A round chamber turns hydrogen peroxide into mist. Design its cover, through which liquid and air come in and the mist leaves.

On the chamber's axis, seen from above:
- The chamber's wall is a PP tube, its end turned to 139 mm outside, 130 bore. A flat silicone ring, 3 mm thick, is squeezed to 2.4 on it.
- Four M5 tie rods pull the cover down. They stand on a 155 mm circle at 30, 120, 210 and 300 degrees.
- The mist leaves upward through a 40 mm pipe on the axis, which must slide in and seal with a 40 × 2 O-ring.
- A 32 mm PP air pipe, its end turned to 31.9 mm, enters at (43, 0) and is welded in. Above the cover it bends toward +y.
- M10 × 1 fittings: liquid feed at (0, -47), level switch at (-48, 0).
- Air pressure inside: up to 1.4 kPa.
- 150 a year.

Pressure is no load: 1.4 kPa on a 130 mm bore lifts with 19 N. The joints set the shape. PP resists peroxide and lets the air pipe be welded in. At 150 a year the lid is turned from a slice of bar, and its off-centre holes are drilled in a jig.

Thickness adds up from three layers. The tube's end and its ring sit in a recess 4 mm deep and 139.4 wide. The mist pipe needs a socket 14 mm deep, to guide it and hold the O-ring. A 4 mm shoulder between them, bored to 36 mm, stops the pipe. Together that is 22 mm.

The O-ring's groove is 43.3 mm across, so round a 40 mm pipe the 2 mm ring is squeezed to 1.65. A lead-in at the mouth helps the pipe in. The disc is 170 mm across, which leaves more than 4 mm of PP on both sides of the 5.5 mm tie-rod holes.

The model, in CadQuery:

```python
"""Chamber lid."""

from math import cos, radians, sin
import cadquery as cq

DISC_D = 170
LID_T = 22
RECESS_D = 139.4
RECESS_H = 4
RECESS_LEAD = 0.8
TIE_CIRCLE = 155
TIES = [(TIE_CIRCLE / 2 * cos(radians(a)), TIE_CIRCLE / 2 * sin(radians(a))) for a in range(30, 360, 90)]  # none under the air pipe
FEED_AT = (0, -47)
AIR_AT = (43, 0)
FLOAT_AT = (-48, 0)
PIPE_WALL = 2
AIR_D = 32
DUCT_D = 40
SOCKET_D = 40.6
SOCKET_H = 14
RING_GROOVE_D = 43.3
RING_GROOVE_W = 3
RING_DEPTH = 4
DUCT_BORE = DUCT_D - 2 * PIPE_WALL
CLEAR = {3: 3.4, 4: 4.5, 5: 5.5, 6: 6.6, 8: 9}  # ISO 273, medium


def turned(*profile):
    """Revolves (diameter, z) corners about z."""
    return (
        cq.Workplane("XZ")
        .polyline([(d / 2, z) for d, z in profile])
        .close()
        .revolve(360, (0, 0, 0), (0, 1, 0))
    )


def tube_recess(mouth, way):
    """Takes a turned end of the chamber tube; 'way' points into the piece."""
    return turned(*[(d, mouth + way * depth) for d, depth in ((0, 0), (RECESS_D + 2 * RECESS_LEAD, 0), (RECESS_D, RECESS_LEAD), (RECESS_D, RECESS_H), (0, RECESS_H))])


def duct_socket(mouth, way):
    """Takes a 40 mm pipe end through an O-ring; 'way' points into the piece."""
    return turned(*[(d, mouth + way * depth) for d, depth in ((0, 0), (SOCKET_D + 2, 0), (SOCKET_D, 1), (SOCKET_D, RING_DEPTH), (RING_GROOVE_D, RING_DEPTH), (RING_GROOVE_D, RING_DEPTH + RING_GROOVE_W),
                                                            (SOCKET_D, RING_DEPTH + RING_GROOVE_W), (SOCKET_D, SOCKET_H), (0, SOCKET_H))])


def make_chamber_lid():
    return (
        cq.Workplane("XY")
        .circle(DISC_D / 2)
        .circle(DUCT_BORE / 2)
        .pushPoints(TIES)
        .circle(CLEAR[5] / 2)
        .pushPoints([AIR_AT])
        .circle(AIR_D / 2)
        .pushPoints([FEED_AT, FLOAT_AT])
        .circle(10 / 2)  # M10 x 1
        .extrude(LID_T)
        .cut(tube_recess(0, 1))
        .cut(duct_socket(LID_T, -1))
    )


result = make_chamber_lid()
```
